A sealed camera head tilts between two fork cheeks whose inner faces are 90 mm from its centre plane; this part is the head's side wall and bearing carrier, 40 a year. From the tilt axis, a hood closes the front at 105 mm forward; the contents reach 225 mm back, rising toward the rear, and at the front 52 mm below the axis and 47 mm above it. A 20 mm trunnion turns in a bush of 23 mm outside diameter with a 1.5 mm flange on the wall's outer face. Sheets 3 mm thick close the top, bottom and rear. Two M6 threads go through each wall, one 132 mm behind the axis and 24 mm above it, the other 222 mm behind and 36 mm above; set screws plug them. The head tilts from 20 degrees down to 35 up, above structure that reaches to 127 mm below the axis. Head and payload weigh 13 kg, in rain and dust.

A square-tailed box would strike the structure below: at 35 degrees up, its rear corner would hang 237 sin 35 + 55 cos 35 = 181 mm under the axis. So the lower edge turns upward at 35 degrees from a knee 126 mm behind the axis. Looking fully up, that slope lies level, and with its sheet it reaches only 118 mm down.

The wall is 8 mm 6061-T6 plate, laser-cut. That thickness lets the closing sheets and the hood screw straight into M4 threads in its edges, so no inner frame is needed. It also supports most of the bush's length in a reamed 23 mm bore.

Top and bottom edges lie 52 mm from the axis, and the plate runs from 105 mm ahead to 237 mm behind. Two corners are rounded by 3 mm to follow the bent floor sheet. The outline suits both sides of the head.

The part in build123d (millimetres):

```python
"""Head side. Lies in XY as seen from the left: the tilt axis is Z, X runs to the head's rear and Y up. So LEFT points to the rear here, FRONT down and REAR up."""

import math
from build123d import *

LEFT = (1, 0, 0)
FRONT = (0, -1, 0)
REAR = (0, 1, 0)
SIDES = (1, -1)
PITCH = {3: 0.5, 4: 0.7, 5: 0.8, 6: 1, 8: 1.25, 10: 1.5, 12: 1.75}
TILT_RANGE = [-20, 35]  # degrees, from fully down to fully up
HEAD_SIDE_T = 8
HEAD_SHEET = 3
HEAD_HALF = 52
HEAD_FRONT = -105
HEAD_REAR = 237
HEAD_KNEE, HEAD_SLOPE = 126, TILT_RANGE[1]  # behind the knee the underside rises, and lies level when the sight looks fully up
HEAD_SCREW_Y = (-80, 70, 205)
SLOPE_SCREW_Y = (25, 110)
HOOD_SCREW_Z = 36
SIDE_PLUGS = [(132, 24), (222, 36)]


def outline(*points):
    """A face through corners (x, y), (x, y, radius) or (x, y, -chamfer)."""
    spans = []
    for before, here, after in zip(points[-1:] + points[:-1], points, points[1:] + points[:1]):
        p, size = Vector(here[:2]), here[2] if len(here) > 2 else 0
        u, v = (Vector(before[:2]) - p).normalized(), (Vector(after[:2]) - p).normalized()
        half = math.radians(u.get_angle(v)) / 2
        back = size / math.tan(half) if size > 0 else -size
        crown = p + (u + v).normalized() * (size / math.sin(half) - size) if size > 0 else None
        spans.append((p + u * back, crown, p + v * back))
    edges = []
    for (start, crown, end), following in zip(spans, spans[1:] + spans[:1]):
        if (end - start).length > 1e-6:
            edges.append(Edge.make_line(start, end) if crown is None else Edge.make_three_point_arc(start, crown, end))
        if (following[0] - end).length > 1e-6:
            edges.append(Edge.make_line(end, following[0]))
    face = Face(Wire(edges))
    return face if face.normal_at().Z > 0 else Face(Wire([e.reversed() for e in edges[::-1]]))


def holes(points, way, d, depth):
    """Drills that enter at points and run along way."""
    return [Solid.make_cylinder(d / 2, depth, Plane(p, z_dir=way)) for p in points]


def tapped(points, way, d, depth):
    """Blind threads, drilled three pitches deeper."""
    return holes(points, way, d, depth) + holes([Vector(p) + Vector(way) * depth for p in points], way, round(d - PITCH[d] + 0.01, 1), 3 * PITCH[d])


HEAD_TAIL_Z = (HEAD_REAR - HEAD_KNEE) * math.tan(math.radians(HEAD_SLOPE)) - HEAD_HALF

rise = math.radians(HEAD_SLOPE)
with BuildPart() as side:
    extrude(outline((HEAD_FRONT, -HEAD_HALF), (HEAD_KNEE, -HEAD_HALF, HEAD_SHEET), (HEAD_REAR, HEAD_TAIL_Z, HEAD_SHEET), (HEAD_REAR, HEAD_HALF), (HEAD_FRONT, HEAD_HALF)), HEAD_SIDE_T / 2, both=True)
    Hole(23 / 2)  # H7 for the trunnion's bush
    with Locations(*SIDE_PLUGS):
        Hole(3)  # M6
    add(tapped([(y, HEAD_HALF, 0) for y in HEAD_SCREW_Y], FRONT, 4, 9) + tapped([(y, -HEAD_HALF, 0) for y in HEAD_SCREW_Y[:2]], REAR, 4, 9), mode=Mode.SUBTRACT)
    add(tapped([(HEAD_KNEE + run * math.cos(rise), run * math.sin(rise) - HEAD_HALF, 0) for run in SLOPE_SCREW_Y], (-math.sin(rise), math.cos(rise), 0), 4, 9), mode=Mode.SUBTRACT)
    add(tapped([(HEAD_FRONT, s * HOOD_SCREW_Z, 0) for s in SIDES], LEFT, 4, 10), mode=Mode.SUBTRACT)

result = side.part
```
